Where a corrugated cable hose leaves the deck of a mobile robot, something must hold its end at the angle at which it rises, 38° from upright. The hose is 34 mm outside and 25 mm inside; its axis crosses the deck's top face at the centre of a 36 mm hole, and two M4 threads lie 27 mm from that centre, on a line square to the direction of lean. The moving arm tugs at the hose with up to 50 N, in a workshop with coolant mist, and 100 are needed a year.

A leaning socket on a flat foot has no simple direction for a mould or a cutter. At 100 a year I print it in PA12, which also gives a barb inside the bore for nothing.

The socket is a 40 mm cylinder, 3 mm thick round the hose, cut off level with the deck. The hose goes 18 mm deep and stops on a shoulder, where the bore narrows to the hose's own 25 mm, so the cables meet no step. Cut at 38°, that bore opens 32 mm long at the deck, inside the 36 mm hole.

A ring 1 mm high near the mouth drops into one groove of the hose. Its ramp faces outward, so the hose pushes in but doesn't slip back. The ring's root has about 320 mm², and 50 N is nothing to it; how well the hose's own crest holds must be tested.

The foot is a 4 mm strip, 68 × 18 mm, lying across the lean to reach both screws.

The model, in CadQuery:

```python
"""Conduit fitting. Takes the conduit's end on the arm deck, at the lean at which it rises."""

import cadquery as cq

CLEARANCE = {2.5: 2.9, 3: 3.4, 4: 4.5, 5: 5.5, 6: 6.6, 8: 9.0, 10: 11.0, 12: 13.0}
CONDUIT_BORE = 25
CONDUIT_D = 34
CONDUIT_LEAN = 38
CONDUIT_TURN = 25
BARB = 1  # reaches into a groove of the conduit
FITTING_SCREWS = [(0, -27), (0, 27)]


def turn(profile):
    """Revolves a profile of (radius, z) about the axis of the leaning conduit."""
    return (
        cq.Workplane("XZ")
        .polyline(profile)
        .close()
        .revolve(360, (0, 0), (0, 1))
        .rotate((0, 0, 0), (0, 1, 0), CONDUIT_LEAN)
    )


def barb(z):
    """A ring in a bore, with a ramp over which the conduit's crests are pushed in from above."""
    return [(CONDUIT_D / 2, z), (CONDUIT_D / 2 - BARB, z), (CONDUIT_D / 2 - BARB, z + 1), (CONDUIT_D / 2, z + 3)]


socket = turn([(0, -18), (CONDUIT_D / 2 + 3, -18), (CONDUIT_D / 2 + 3, 33), (CONDUIT_D / 2 + 2, 34), (0, 34)])
above_deck = cq.Workplane("XY").box(200, 200, 100, centered=(True, True, False))

foot = (
    cq.Workplane("XY")
    .rect(18, 68)
    .extrude(4)
    .edges("|Z")
    .fillet(8)
    .faces(">Z")
    .workplane()
    .pushPoints(FITTING_SCREWS)
    .hole(CLEARANCE[4])
)

bore = turn([(0, -20), (CONDUIT_BORE / 2, -20), (CONDUIT_BORE / 2, 16), (CONDUIT_D / 2, 16), *barb(29), (CONDUIT_D / 2, 35), (0, 35)])

result = (
    socket.intersect(above_deck)
    .union(foot)
    .cut(bore)
    .rotate((0, 0, 0), (0, 0, 1), CONDUIT_TURN)
)
```
